Top plate of a rising mast tube, under a turning head; 20 a year. Datum: the turning axis, at the plate's underside. The 120 mm square tube below has M6 ports at ±51 mm. Fixed guide strips, inner faces 60.3 mm out and tops level with the datum, must stop the plate's descent. A 125 mm block above needs two 4 mm locating pins at (0, ±54).

A motor hangs 43 mm out at 45°: boss 22 mm, M3 threads on a 28 mm circle. A 46 mm encoder ring is lowered through the plate. Its reader takes two M3 screws, 16 mm apart, 30.3 mm out at 135°; a junction block takes two at (-40, -36) and (-40, 0). Four M4-threaded pillars hang on a 100 mm circle, from -15°. The head's 4 mm stop pin, 29 mm out and 9 mm up, starts at 90° and may turn 150° each way, with 10 N m.

I make the plate 124 mm square, so that it overlaps each guide strip by 1.7 mm and lands on it at the bottom of the travel. The centre hole is 48 mm, which lets the encoder ring through with 1 mm all round.

The head's stop sets the thickness. Two fixed 4 mm pins stand 29 mm out, 157.9° from the moving pin's start; the extra 7.9° is what two touching pins take up. At 10 N m they see 345 N, about 4.5 mm above a 6 mm plate. The peak pressure in the hole is then near 120 MPa, which 6061-T6 stands. These holes, and those for the block's two pins, are 0.02 mm under size for a press fit.

The plate is laser-cut, and the motor holes and threads are drilled. The pin holes are drilled small and reamed to 3.98 mm, because a drill alone cuts too wide for the press fit. Screws for motor and pillars are countersunk, because the block lies flat on top.

The part in CadQuery (millimetres):

```python
"""Lift plate."""

import math
import cadquery as cq

YAW_LIMIT = 150  # to each side
CLEAR = {3: 3.4, 4: 4.5, 5: 5.5, 6: 6.6}  # ISO 273 medium
SINK = 2.24  # ISO 10642 head, in diameters
DOWEL_D = 4
PRESS = 0.02  # comes off the seat of a bought ring or pin that is pressed in
JUNCTION_SCREWS = [(0, -18), (0, 18)]
INNER_PORT = 51
LIFT_PLATE_W, LIFT_PLATE_T, LIFT_PLATE_HOLE = 124, 6, 48
CAP_CORNER = 3
CAP_DOWELS = [(0, -54), (0, 54)]
MODULE = 1
PINION_TEETH = 18
YAW_TEETH = 68
YAW_CENTRES, YAW_MOTOR_ANGLE = MODULE * (PINION_TEETH + YAW_TEETH) / 2, 45
YAW_MOTOR_PCD = 28
YAW_BOSS_D = 22
YAW_STOP_R = 29
YAW_RING_D = 46
YAW_READER_ANGLE = 135
READER = (14, 24, 8)
READER_GAP = 0.3
READER_SCREWS = (-8, 8)
HANGER_PCD = 100
HANGER_TURN = -15
MAST_JUNCTION_AT = (-40, -18)


def polar(r, angle):
    return r * math.cos(math.radians(angle)), r * math.sin(math.radians(angle))


def ring_of(pcd, count, first=0):
    return [polar(pcd / 2, first + 360 * k / count) for k in range(count)]


def square(half):
    return [(x, y) for x in (-half, half) for y in (-half, half)]


def about(middle, points):
    return [(middle[0] + x, middle[1] + y) for x, y in points]


YAW_MOTOR_AT = polar(YAW_CENTRES, YAW_MOTOR_ANGLE)
YAW_MOTOR_SCREWS = ring_of(YAW_MOTOR_PCD, 4, 0)
YAW_STOPS = [polar(YAW_STOP_R, 90 + s * (YAW_LIMIT + 2 * math.degrees(math.asin(DOWEL_D / 2 / YAW_STOP_R)))) for s in (-1, 1)]
YAW_READER_R = YAW_RING_D / 2 + READER_GAP + READER[0] / 2
YAW_READER_SCREWS = about(polar(YAW_READER_R, YAW_READER_ANGLE), [polar(y, YAW_READER_ANGLE + 90) for y in READER_SCREWS])
LIFT_PLATE_THREADS = YAW_READER_SCREWS + about(MAST_JUNCTION_AT, JUNCTION_SCREWS)
HANGER_SCREWS = ring_of(HANGER_PCD, 4, HANGER_TURN)

plate = (
    cq.Workplane("XY")
    .rect(LIFT_PLATE_W, LIFT_PLATE_W)
    .extrude(LIFT_PLATE_T)
    .edges("|Z")
    .fillet(CAP_CORNER)
    .faces(">Z")
    .workplane(origin=(0, 0, LIFT_PLATE_T))
    .pushPoints([(0, 0)])
    .hole(LIFT_PLATE_HOLE)
    .pushPoints([YAW_MOTOR_AT])
    .hole(YAW_BOSS_D + 0.1)
    .pushPoints(square(INNER_PORT))
    .hole(CLEAR[6])
    .pushPoints(YAW_STOPS + CAP_DOWELS)
    .hole(DOWEL_D - PRESS)
    .pushPoints(about(YAW_MOTOR_AT, YAW_MOTOR_SCREWS))
    .cskHole(CLEAR[3], SINK * 3, 90)
    .pushPoints(HANGER_SCREWS)
    .cskHole(CLEAR[4], SINK * 4, 90)
    .pushPoints(LIFT_PLATE_THREADS)
    .hole(3)
)

result = plate
```
